- Structural tray of a 45 g folding quadcopter. Datum: ground z 0, centreline x 0, nose toward -y; mm.
- Four arms pivot at (±15.5, -26) and (±15.8, 28.2) on 3.4 journals, z 8.6 to 10.6, under 8.6 knuckles. Front arms fold 90° rearward, rear arms 106° forward from 22° aft of square, then caught 11.2 from the pivot. A lug on each rear knuckle, radius 5.2, 34° to 71° ahead of the arm, meets the folded stop. Under each journal a 6.6 retainer and its screw head reach down to z 6.4.
- Each knuckle presses a three-toothed disc, radius 3.4, teeth 0.55 high, downward with 15 to 21.5 N; it must hold the arm at both ends.
- Battery, 19.1 wide, z 9.65 to 20.35, enters from the tail; its nose stops at y -20.8, behind a 6.2 x 3.4 socket.
- Deck underside z 20.6. Cover screws, 1.4, rise at (±5.9, -24.7) and (±12.35, 22).
- 3 mm headlight in the nose, z 17.2.
- Loads at a rotor, 37.6 (front) or 28.3 (rear) from its pivot: 5 N up, 10 N sideways.
- 100,000 a year.

Everything meets here, so I make one ABS moulding: a tub with a 1 mm floor and walls that taper from 1.25 mm at the foot to 1 mm at the top, open at the tail for the battery. Ribs narrow the bay to 19.4 mm, and its mouth has a lead-in.

Each pivot gets an ear 1.9 mm thick with a 3.6 mm bore. The ear's top has three notches, widened so that each takes one tooth with the arm open and the next tooth with it folded.

A front rotor's 5 N gives 200 N mm at the wall, about 44 MPa in the bare ear. The stops beside the knuckle therefore rise to z 14.4 and run into the wall, which stiffens the root. Buttresses back the open stops.

Four skids reach down to z 5.7, below the pivots' hardware, and take a fall on the belly. Sprung hooks catch the folded rear arms; side slides form the windows over them. The socket's cradle is also the battery's end stop.

The part in build123d (millimetres):

```python
"""Chassis."""

import math
from functools import cache
from build123d import *

WALL = 1.0  # of the screw wells, and the ledge under the battery socket; the tub has TUB_WALL
DRAFT = 0.6
GAP = 0.1  # clearance round the battery socket and the headlight's flange
SCREW_HOLE_D = 1.6
FRONT_PIVOT = (15.5, -26)
FRONT_FOLD = 90
REAR_PIVOT, REAR_REACH, REAR_SWEEP, REAR_FOLD = (15.8, 28.2), 28.3, 22, 106
ARM_Z = 10.6
KNUCKLE_R = 4.3
JOURNAL_D = 3.4
JOURNAL_PLAY = 0.2
FRONT_BEAM = [(0.5, -5.4), (9.8, -6.7), (23.5, -14.7), (33, -14.7), (33, -10.4), (23.2, -9.2), (13.4, 1.8), (0.5, 1.8)]
REAR_BEAM = [(0, -2.8), (REAR_REACH - 2.5, -2.15), (REAR_REACH - 2.5, 2.15), (0, 2.8)]
FRONT_GROOVE = 40
REAR_GROOVE = 54
STOP_LUG_ANGLES = (-71, -34)
CAM_R = 3.4
TOOTH_ANGLES, TOOTH_H, TOOTH_TIP, TOOTH_FLANK, TOOTH_R = (60, 180, 300), 0.55, 16, 45, 2.7  # angles from FRONT_LINER or REAR_LINER, the disc's own angle in its arm; the tip in degrees; the flank at this radius
LINER_AT = -18
FRONT_LINER, REAR_LINER = FRONT_GROOVE + LINER_AT, REAR_GROOVE + LINER_AT
BELLY_Z, FLOOR_Z, DECK_Z = 8.6, 9.6, 20.6
EAR_R, EAR_TOP = 4.8, 10.5
BLOCK_R, BLOCK_TOP = 6, 14.4
FRONT_OPEN_BLOCK, FRONT_FOLDED_BLOCK, REAR_BLOCK_FROM = (190, 279), (98, 170), 42  # angles of the stops round their pivots
BUTTRESS = [(9.3, -29.75), (12.6, -30.7), (12.6, -26.5), (10.2, -26.5)]  # from the front arm's open stop to the nose
REAR_BUTTRESS = [(1.2, -1), (4.6, -1), (5.9, 2.2), (5.9, 4.3), (1.2, 5.8)]  # of the rear arm's open stop, in the arm's axes
SKID_X, SKID_Z, SKIDS_Y = (8.4, 9.6), 5.7, [(-28, -16), (22, 32.5)]  # take a fall, which would else land on the pivot screws
BAY_X, WAIST_X, TUB_X, TUB_WALL = 9.7, 10.95, 12.1, 1.25
NOSE_Y, TAIL_Y, TUB_Y = -29.8, 33, -18
TIE_Y, TIE_T = 23.5, 0.7  # the floor is thicker between the rear ears
SILL_W, SILL_Y, SILL_Z = 11, -32.4, 12.6
HOOK_Y, HOOK_W, HOOK_ROOT_X, HOOK_X, HOOK_TOP = 17.6, 3, 5.5, 14.5, 10.35
HOOK_GAP, HOOK_WINDOW_TOP = (HOOK_Y - HOOK_W / 2 - 1, HOOK_Y + HOOK_W / 2 + 1), HOOK_TOP + 1.2
FRONT_SCREW, REAR_SCREW, SCREW_SEAT_Z, LUG_W = (5.9, -24.7), (12.35, 22), 19.4, 3.7
LAMP_Z, LAMP_Y, LAMP_SEAT_R, LAMP_FLANGE_R, LAMP_BOSS_Y = 17.2, -28.65, 1.55, 1.9, -30.8  # seat of a 3 mm LED
TENON_Y, TENON_L, TENON_H, TENON_TAPER = 2, 3.4, 1.4, 12  # notches in the walls that place the deck
MOUTH = 0.5  # lead-in on the floor's edge at the battery bay's mouth
GUIDE_RIBS_Y, WELL_D = (-12, -1, 10), 3.2
COOLING_Y, COOLING_GRID, COOLING_SLOT = -1, (4, 12, 4, 2), (9, 1.6)  # pitches and counts, size
CASE_Y = (-20.8, 41)
CASE_Z = 9.65
CASE_WALL = 1.1
PLUG_W = 6.2
PLUG_Z = CASE_Z + CASE_WALL
SOCKET_Y = (-26.5, -21.9)
LOW, HIGH = 5, 40  # levels below and above the whole body, to which cuts run
UP = (0, 0, 1)


def polar(r, angle, about=(0, 0)):
    return about[0] + r * math.cos(math.radians(angle)), about[1] + r * math.sin(math.radians(angle))


def both(half):
    """A left half outline, completed by its mirror image."""
    return [*half, *((-x, y) for x, y in reversed(half) if x)]


def rect(x0, x1, y0, y1):
    (x0, x1), (y0, y1) = sorted((x0, x1)), sorted((y0, y1))
    return [(x0, y0), (x1, y0), (x1, y1), (x0, y1)]


def inset(points, by):
    """A counter-clockwise outline, moved inward."""
    corners, moved = [Vector(*p) for p in points], []
    for before, here, after in zip(corners[-1:] + corners, corners, corners[1:] + corners):
        a, b = (Vector(UP).cross(way).normalized() for way in (here - before, after - here))
        moved.append(tuple(here + (a + b) * (by / (1 + a.dot(b))))[:2])
    return moved


def plan(points, z=0.0, radius=0.0):
    """A level face. radius: one for all corners, or one for each."""
    face = Face(Wire.make_polygon([(x, y, z) for x, y in points]))
    for corner, r in zip(points, radius if isinstance(radius, list) else [radius] * len(points)):
        if r:
            face = face.fillet_2d(r, [face.vertices().sort_by_distance((*corner, z))[0]])
    return face


def prism(points, z0, z1, draft=0.0, radius=0.0):
    """An outline drawn from z0 to z1; with draft it narrows toward z1."""
    if not draft:
        return Solid.extrude(plan(points, z0, radius), (0, 0, z1 - z0))
    far = inset(points, abs(z1 - z0) * math.tan(math.radians(draft)))
    return Solid.make_loft([plan(points, z0, radius).outer_wire(), plan(far, z1, radius).outer_wire()], ruled=True)


def post(at, d, z0, z1, draft=0.0):
    """A round post from z0 to z1; with draft it narrows toward z1."""
    base, height = Plane((*at, z0), x_dir=(1, 0, 0), z_dir=(0, 0, z1 - z0)), abs(z1 - z0)
    if not draft:
        return Solid.make_cylinder(d / 2, height, base)
    return Solid.make_cone(d / 2, d / 2 - height * math.tan(math.radians(draft)), height, base)


def ring_part(at, r0, r1, a0, a1, z):
    """The outline of part of a ring, counter-clockwise between two angles."""
    inner, outer = ([(*polar(r, a, at), z) for a in (a0, (a0 + a1) / 2, a1)] for r in (r0, r1))
    return Wire([Edge.make_three_point_arc(*outer), Edge.make_line(outer[2], inner[2]),
                 Edge.make_three_point_arc(*inner[::-1]), Edge.make_line(inner[0], outer[0])])


def sector(at, r0, r1, angles, z0, z1, draft=0.0):
    """Part of a ring, drawn from z0 to z1; with draft it narrows toward z1."""
    less = abs(z1 - z0) * math.tan(math.radians(draft))
    turn = math.degrees(less / r0)
    return Solid.make_loft([ring_part(at, r0, r1, *angles, z0), ring_part(at, r0 + less, r1 - less, angles[0] + turn, angles[1] - turn, z1)], ruled=True)


def across(profile, x0, x1):
    """A side profile (y, z), drawn across the aircraft."""
    return Solid.extrude(Face(Wire.make_polygon([(x0, y, z) for y, z in profile])), (x1 - x0, 0, 0))


def along(profile, y0, y1):
    """A cross profile (x, z), drawn along the aircraft."""
    return Solid.extrude(Face(Wire.make_polygon([(x, y0, z) for x, z in profile])), (0, y1 - y0, 0))


def turned(profile):
    """A half section (r, z), revolved about z."""
    return Solid.revolve(Face(Wire.make_polygon([(r, 0, z) for r, z in profile])), 360, Axis.Z)


def paired(shape):
    return [shape, shape.mirror(Plane.YZ)]


def cam_lobe(r0, r1, angles, top):
    """A tooth of the cam, or a notch for it, that hangs from a level. angles: where the tooth's middle may lie."""
    spread = math.degrees(1 / math.tan(math.radians(TOOTH_FLANK)) / TOOTH_R)  # a millimetre of height
    outlines = []
    for z in (top, top - TOOTH_H):
        half = TOOTH_TIP / 2 + spread * (z - ARM_Z + TOOTH_H)
        outlines.append(ring_part((0, 0), r0, r1, angles[0] - half, angles[1] + half, z))
    return Solid.make_loft(outlines, ruled=True)


TUB = both([(WAIST_X - 1.2, NOSE_Y), (WAIST_X, NOSE_Y + 1.2), (WAIST_X, TUB_Y - 2), (TUB_X, TUB_Y), (TUB_X, HOOK_Y),
            (WAIST_X, HOOK_Y + 1), (WAIST_X, TAIL_Y)])


def screw_lug():
    x, y = REAR_SCREW
    return rect(WAIST_X - 0.6, x + 1.2, y - LUG_W / 2, y + LUG_W / 2)


def screw_forks(z0, z1):
    """The rear screws' holes are open outward, where the shell leaves no room for a wall."""
    x, y = REAR_SCREW
    return paired(prism(rect(x, x + 3, y - SCREW_HOLE_D / 2, y + SCREW_HOLE_D / 2), z0, z1))


def ear(pivot):
    """The left ear on which an arm turns."""
    x, y = pivot
    with BuildPart() as part:
        add(post(pivot, 2 * EAR_R, BELLY_Z, EAR_TOP))
        add(prism(rect(WAIST_X - 0.5, x, y - EAR_R + 1, y + EAR_R - 1), BELLY_Z, EAR_TOP))
    return part.part


def stop_blocks():
    """The left stops: front open and folded, and the rear's for both."""
    inner, rear_face = KNUCKLE_R + 0.15, Location(REAR_PIVOT, REAR_SWEEP)
    front_open = sector(FRONT_PIVOT, inner, BLOCK_R, FRONT_OPEN_BLOCK, BELLY_Z, BLOCK_TOP, DRAFT)
    front_open -= prism(rect(FRONT_PIVOT[0] + FRONT_BEAM[0][0] - 0.02, 30, -40, -20), EAR_TOP, HIGH)
    front_folded = sector(FRONT_PIVOT, inner, BLOCK_R, FRONT_FOLDED_BLOCK, BELLY_Z, BLOCK_TOP, DRAFT)
    front_folded -= prism(rect(FRONT_PIVOT[0] - FRONT_BEAM[-1][1] - 0.02, 30, -30, -10), EAR_TOP, HIGH)
    folded_lug = 360 + REAR_SWEEP + STOP_LUG_ANGLES[0] - REAR_FOLD
    rear = sector(REAR_PIVOT, inner, BLOCK_R, (REAR_BLOCK_FROM, folded_lug - 0.2), BELLY_Z, BLOCK_TOP, DRAFT)
    rear += prism(REAR_BUTTRESS, BELLY_Z, BLOCK_TOP - 1.2, DRAFT).moved(rear_face) - post(REAR_PIVOT, 2 * inner + 0.4, LOW, HIGH)
    rear -= prism(inset(REAR_BEAM, -0.02), EAR_TOP, HIGH).moved(rear_face)
    buttress = prism(BUTTRESS, BELLY_Z, BLOCK_TOP - 0.2, DRAFT) - post(FRONT_PIVOT, 2 * inner + 0.4, EAR_TOP, HIGH)
    return [buttress, *(block & prism(rect(WAIST_X - 0.5, 30, -40, 40), 0, 20) for block in (front_open, front_folded, rear))]


def tenon(less=0.0):
    """The left notch in the chassis' wall, or the deck's tenon for it."""
    top = TENON_L / 2 - less
    foot, z = top - TENON_H * math.tan(math.radians(TENON_TAPER)), DECK_Z - TENON_H + 2 * less
    x0, x1 = (WAIST_X, TUB_X - 0.1) if less else (WAIST_X - 0.5, TUB_X + 0.5)
    return across([(TENON_Y - top, DECK_Z), (TENON_Y - foot, z), (TENON_Y + foot, z), (TENON_Y + top, DECK_Z)], x0, x1)


@cache
def make_chassis():
    y = REAR_SCREW[1]
    with BuildPart() as chassis:
        add(prism(TUB, BELLY_Z, DECK_Z, DRAFT))
        room = [(px, TAIL_Y + 2 if py > TAIL_Y - 2 else py) for px, py in inset(TUB, TUB_WALL)]
        add(prism(room, FLOOR_Z, DECK_Z + 1, -DRAFT), mode=Mode.SUBTRACT)
        add(across([(TAIL_Y - 2.2, DECK_Z), (TAIL_Y, DECK_Z), (TAIL_Y, DECK_Z - 3)], -TUB_X, TUB_X), mode=Mode.SUBTRACT)
        for rib_y in GUIDE_RIBS_Y:
            add(paired(prism(rect(BAY_X, TUB_X - 0.4, rib_y - 0.65, rib_y + 0.65), FLOOR_Z, DECK_Z - 2, DRAFT)))
        # pivots
        for pivot in (FRONT_PIVOT, REAR_PIVOT):
            add(paired(ear(pivot)))
        add(prism(rect(0.2 - WAIST_X, WAIST_X - 0.2, TIE_Y, TAIL_Y), BELLY_Z, BELLY_Z - TIE_T, 30))
        add([side for block in stop_blocks() for side in paired(block)])
        for pivot, liner, fold in ((FRONT_PIVOT, FRONT_LINER, FRONT_FOLD), (REAR_PIVOT, REAR_LINER + REAR_SWEEP, -REAR_FOLD)):
            r = (JOURNAL_D + JOURNAL_PLAY) / 2
            bearing = turned([(0, BELLY_Z), (r, BELLY_Z), (r, EAR_TOP - 0.2), (r + 0.2, EAR_TOP), (0, EAR_TOP)])
            add(paired(bearing.moved(Location(pivot))), mode=Mode.SUBTRACT)
            folded = fold - math.copysign(360 / len(TOOTH_ANGLES), fold)  # a notch takes one tooth when open, and its neighbour when folded
            for angle in TOOTH_ANGLES:
                notch = cam_lobe(r - 0.3, CAM_R + 0.2, sorted((liner + angle, liner + angle + folded)), EAR_TOP)
                add(paired(notch.moved(Location(pivot))), mode=Mode.SUBTRACT)
        for y0, y1 in SKIDS_Y:
            skid = across([(y0, BELLY_Z), (y0 + 2, SKID_Z), (y1 - 2, SKID_Z), (y1, BELLY_Z)], *SKID_X)
            add(paired(skid & prism(rect(*SKID_X, y0 - 1, y1 + 1), BELLY_Z, SKID_Z, 2)))
        # the deck's notches, and the mouth of the battery bay
        add(paired(tenon()), mode=Mode.SUBTRACT)
        add(across([(TAIL_Y - 2 * MOUTH, FLOOR_Z), (TAIL_Y, FLOOR_Z - MOUTH), (TAIL_Y, FLOOR_Z)], -BAY_X, BAY_X), mode=Mode.SUBTRACT)
        # hooks for the folded rear arms, on spring tongues that pass through windows in the walls
        add(paired(prism(rect(HOOK_ROOT_X, 14, *HOOK_GAP), BELLY_Z, HOOK_WINDOW_TOP)), mode=Mode.SUBTRACT)
        hook = [(HOOK_ROOT_X, BELLY_Z), (HOOK_X + 0.5, BELLY_Z), (HOOK_X + 1, BELLY_Z + 0.5), (HOOK_X + 1, FLOOR_Z + 0.1), (HOOK_X + 0.35, HOOK_TOP),
                (HOOK_X + 0.05, HOOK_TOP), (HOOK_X - 0.6, FLOOR_Z),
                (TUB_X, FLOOR_Z), (TUB_X, HOOK_TOP), (BAY_X, HOOK_TOP), (BAY_X, FLOOR_Z), (HOOK_ROOT_X, FLOOR_Z)]
        add(paired(along(hook, HOOK_Y - HOOK_W / 2, HOOK_Y + HOOK_W / 2)))
        # nose: sill, and the headlight's notch
        add(across([(NOSE_Y + 0.5, BELLY_Z + 0.3), (SILL_Y, SILL_Z - 0.5), (SILL_Y, SILL_Z), (NOSE_Y + 0.5, SILL_Z)], -SILL_W / 2, SILL_W / 2))
        add(prism(rect(-3.2, 3.2, LAMP_BOSS_Y - 0.1, NOSE_Y + 0.5), SILL_Z, DECK_Z, DRAFT))
        add(prism(rect(-LAMP_SEAT_R, LAMP_SEAT_R, LAMP_BOSS_Y - 1, LAMP_Y), LAMP_Z, DECK_Z + 1, -3), mode=Mode.SUBTRACT)
        add(Solid.make_cylinder(LAMP_SEAT_R, 3, Plane((0, LAMP_BOSS_Y - 1, LAMP_Z), z_dir=(0, 1, 0))), mode=Mode.SUBTRACT)
        add(prism(rect(-LAMP_FLANGE_R - GAP, LAMP_FLANGE_R + GAP, LAMP_Y - 1.1, LAMP_Y + 0.5), LAMP_Z - LAMP_FLANGE_R - GAP, DECK_Z + 1, -DRAFT),
            mode=Mode.SUBTRACT)
        # screw wells and lugs
        add(paired(post(FRONT_SCREW, WELL_D + 2 * WALL, FLOOR_Z, DECK_Z, DRAFT)))
        add(paired(prism(rect(FRONT_SCREW[0], WAIST_X - 0.5, FRONT_SCREW[1] - 0.65, FRONT_SCREW[1] + 0.65), FLOOR_Z, SCREW_SEAT_Z, DRAFT)))
        add(paired(post(FRONT_SCREW, WELL_D, BELLY_Z, SCREW_SEAT_Z, DRAFT)), mode=Mode.SUBTRACT)
        add(paired(prism(screw_lug(), SCREW_SEAT_Z, DECK_Z, radius=[0, 0.4, 0.4, 0])))
        add(paired(along([(WAIST_X - 0.5, BELLY_Z), (WAIST_X - 0.12, BELLY_Z), (WAIST_X + 0.01, SCREW_SEAT_Z), (WAIST_X - 0.5, SCREW_SEAT_Z)],
                         y - LUG_W / 2, y + LUG_W / 2)))
        for at in (FRONT_SCREW, REAR_SCREW):
            add(paired(post(at, SCREW_HOLE_D, SCREW_SEAT_Z, DECK_Z)), mode=Mode.SUBTRACT)
        add(screw_forks(SCREW_SEAT_Z, DECK_Z), mode=Mode.SUBTRACT)
        # cradle of the battery socket, which is also the battery's stop, and cooling slots
        add(prism(rect(-4.3, 4.3, SOCKET_Y[0] - 1.15, CASE_Y[0] + 0.05), FLOOR_Z, FLOOR_Z + 2.6, DRAFT))
        add(prism(inset(rect(-PLUG_W / 2, PLUG_W / 2, *SOCKET_Y), -GAP), PLUG_Z, FLOOR_Z + 3), mode=Mode.SUBTRACT)
        add(prism(rect(-2.2, 2.2, SOCKET_Y[0] + WALL, SOCKET_Y[1] - WALL), FLOOR_Z, PLUG_Z), mode=Mode.SUBTRACT)
        add(prism(rect(-1.9, 1.9, SOCKET_Y[0] - 1.5, SOCKET_Y[1] + 2), PLUG_Z + 0.9, FLOOR_Z + 3), mode=Mode.SUBTRACT)  # for pins and tails
        with BuildSketch(Plane.XY.offset(BELLY_Z)):
            with Locations((0, COOLING_Y)), GridLocations(*COOLING_GRID):
                SlotOverall(*COOLING_SLOT, rotation=90)
        extrude(amount=FLOOR_Z - BELLY_Z, mode=Mode.SUBTRACT)
    return chassis.part


result = make_chassis()
```
